Behind a robot's elbow a belt drives a hollow reducer. Its room needs a lid, and the lid also carries the fixed tube that shields cables in the spinning bore. Datum: reducer axis and the room's flat rim; u is up, v toward the motor.

- Rim: a 176 mm circle, joined by an arm 86 mm wide, centred on u = 8, out to v = 170.
- M4 threads at (u, v): (±71.4, 41.3), (±41, −81), (43, 162), (−27, 162). The two at v = −81 are on small lugs beside the circle.
- Tube: 44 mm diameter, 114 mm long below its flange, inside a 46 mm spinning bore. Its 66 mm flange lies on the lid's outside, with four M4 screws on 56 mm at 45°.
- Moving parts stay 13 mm below the rim.
- Keep out dust and chips; hands touch the edges.
- 400 a year.

Nothing moving comes within 13 mm of the rim, so the lid can be flat. That makes it one laser-cut blank with no forming tool.

The tube sets the thickness. It has only 1 mm of air all round in the spinning bore and hangs from the lid by four M4 screws. Plate of 6 mm gives those threads 1.5 diameters and keeps the long tube from tilting. In 5052-H32 so thick a plate stays light.

The central hole is 44.4 mm, 0.2 mm clear of the tube on each side, so it limits how far the tube can sit off centre.

The outline keeps 1 mm inside the cast rim, which hides small casting errors. Two rounded ears reach the lugs beside the circle. Six 4.5 mm holes take the cover screws. Tumbling blunts the cut edges before powder coating.

CAD program (FreeCAD, mm):

```python
"""Belt cover."""

import math
import FreeCAD as App
import Part
from FreeCAD import Vector

CLEAR = {3: 3.4, 4: 4.5, 5: 5.5, 6: 6.6, 8: 9, 10: 11, 12: 13.5, 16: 18}
Z = Vector(0, 0, 1)

WAVE_J4_BORE = 46  # size 32, of the large-bore type for hollow wrists
J4_R = 88
BELT_COVER_T = 6
BARREL_EARS = (-81, 41)  # the two screws on the lugs: their v, and how far they lie to either side of u = 0
WING_END = 170
WING_H = 86
WING_UP = 8


def polar(r, angle):
    return r * math.cos(math.radians(angle)), r * math.sin(math.radians(angle))


def drill(points, d):
    """Cutters for holes through the cover; threads stand at their major diameter."""
    return [Part.makeCylinder(d / 2, BELT_COVER_T + 2, Vector(x, y, -1)) for x, y in points]


def oblong(u0, u1, v0, v1):
    return Part.makeBox(u1 - u0, v1 - v0, BELT_COVER_T, Vector(u0, v0, 0))


def rounded(shape, radius, y0, y1):
    """Rounds the upright edges that lie between y0 and y1."""
    edges = [e for e in shape.Edges
             if abs(e.CenterOfMass.z - BELT_COVER_T / 2) < 0.01 and y0 < e.CenterOfMass.y < y1]
    return shape.makeFillet(radius, edges)


BARREL_SCREWS, EAR_POINTS = [polar(J4_R - 5.5, a) for a in (30, 150)], [(z * BARREL_EARS[1], BARREL_EARS[0]) for z in (1, -1)]
WING_SCREWS = BARREL_SCREWS + EAR_POINTS + [(WING_UP + z * (WING_H / 2 - 8), WING_END - 8) for z in (1, -1)]
J4_TUBE_D = WAVE_J4_BORE - 2
J4_TUBE_FLANGE = (66, 5, 56)

BELT_COVER_HOLES = drill([polar(J4_TUBE_FLANGE[2] / 2, 45 + 90 * k) for k in range(4)], 4)
BELT_COVER_SCREWS = drill(WING_SCREWS, CLEAR[4])

disc = Part.makeCylinder(J4_R - 1, BELT_COVER_T)
disc.rotate(Vector(0, 0, 0), Z, 90)  # the seam lies under the wing
wing = oblong(WING_UP + 1 - WING_H / 2, WING_UP + WING_H / 2 - 1, 0, WING_END - 1)
wing = rounded(wing, 11, WING_END - 2, WING_END)

cover = disc.fuse(wing).removeSplitter()
cover = rounded(cover, 10, J4_R / 2, J4_R)

ears = []
for z, x in EAR_POINTS:
    ear = oblong(z - 6, z + 6, x - 6, x + 20)
    ears.append(rounded(ear, 5, x - 7, x - 5))
cover = cover.multiFuse(ears).removeSplitter()

bore = drill([(0, 0)], J4_TUBE_D + 0.4)
result = cover.cut(bore + BELT_COVER_HOLES + BELT_COVER_SCREWS)
Part.show(result)
```
